- Carries three spare darts upright behind a toy robot's left shoulder.
- Datum: the robot's middle plane, the upright plane between its front and back shells, and the underside of the rack as height 0.
- Torso: the back shell can have a slot 29.3 mm to the left of the middle. Its skin lies about 21 mm behind the shell plane there, with 10 mm of free depth inside.
- Darts: 70 mm long, about 1 g each, with a tip 7.6 mm across that points up. The tail is a cross of four 1 mm fins, 4.4 mm across.
- Shoulder: it turns from 44.5 to 71 mm left of the middle and sweeps the room up to 27 mm behind the shell plane.
- A child pulls a dart straight up with two fingers, and may tug it backward with 30 N. The darts must stay in when the robot is turned over.
- 100,000 racks a year.

The darts need a grip that tolerates small differences in size. Each socket is therefore a taper of 1.5 degrees a side, in which the tail wedges. A floor 1.5 mm thick closes it below.

The sockets stand 10 mm apart, which leaves 2.4 mm between the 7.6 mm tips. They are centred 33 mm behind the shell plane. With 7.2 mm outside, their front edge is at 29.4 mm and clears the shoulder's sweep by 2.4 mm.

A web 4.5 mm thick, its diagonal corner included, and 12.5 mm high joins the sockets, turns the corner and runs 10 mm into the torso as a tongue with room for glue on both faces.

The weak direction is backward. A pull of 30 N at the outer dart, 36.7 mm from the tongue, would give a 3.8 mm web nearly 40 MPa at the tongue, about the limit of ABS. Across a corner of only 3.3 mm, 35 mm from that dart, it would give about 50 MPa and fail this tug by about a quarter. With 4.5 mm throughout, the highest stress is about 28 MPa, within the limit. The torso's designer is asked for a slot 4.6 mm wide and a sleeve round it inside the shell 5.7 mm wide, both at their inner ends. Each is 0.7 mm wider than a 3.8 mm web needs; if only the slot grew, the sleeve's side walls would be only 0.2 mm thick. Upward pulls meet the full 12.5 mm of height. It is injection moulded in ABS, and pins in the mould form the sockets.

CAD program (CadQuery, mm):

```python
"""Dart rack. Each dart wedges in a taper, which takes up the tolerance of both."""

import math
import cadquery as cq

DRAFT, RIB_DRAFT = 1.0, 0.6
DART = 4.4
DARTS, DART_PITCH, DART_AT = 3, 10, (56, 33)
RACK_AT, RACK_HIGH, RACK_SOCKET, RACK_TONGUE, RACK_WEB = 168, 12.5, 7.2, (29.3, 11), 4.5
DART_SEAT, RACK_TAPER = 172, 1.5


def dart_places():
    return [(DART_AT[0] + (k - (DARTS - 1) / 2) * DART_PITCH, DART_AT[1]) for k in range(DARTS)]


def bore(z):
    """The radius of the dart's taper at height z."""
    return DART / 2 - 0.045 + (z + RACK_AT - DART_SEAT - 0.5) * math.tan(math.radians(RACK_TAPER))


(x, tip), half, y = RACK_TONGUE, RACK_WEB / 2, DART_AT[1]
end = dart_places()[-1][0]
web = [
    (x - half, tip),
    (x + half, tip),
    (x + half, y - 7),
    (x + 7, y - half),
    (end, y - half),
    (end, y + half),
    (x + 5.1, y + half),
    (x - half, y - 5.1),
]  # its diagonal corner is as thick as the rest

profile = (
    cq.Sketch()
    .polygon([*web, web[0]])
    .vertices(cq.selectors.BoxSelector((x - 2.5, y - 6, -1), (x + 5.5, y + 3, 1)))
    .fillet(5)
    .reset()
    .vertices(cq.selectors.BoxSelector((x + 2, y - 7.5, -1), (x + 7.5, y - 2, 1)))
    .fillet(3)
    .reset()
)

rack = cq.Workplane("XY").placeSketch(profile).extrude(RACK_HIGH, taper=RIB_DRAFT)

post = cq.Workplane("XY").circle(RACK_SOCKET / 2).extrude(RACK_HIGH + 0.5, taper=DRAFT)
socket = (
    cq.Workplane("XZ")
    .polyline([
        (0, 1.5),
        (bore(1.5), 1.5),
        (bore(RACK_HIGH), RACK_HIGH),
        (DART / 2 + 0.9, RACK_HIGH + 1),
        (0, RACK_HIGH + 1),
    ])
    .close()
    .revolve(360, (0, 0, 0), (0, 1, 0))
)

for u, v in dart_places():
    rack = rack.union(post.translate((u, v, 0)))
for u, v in dart_places():
    rack = rack.cut(socket.translate((u, v, 0)))

result = rack
```
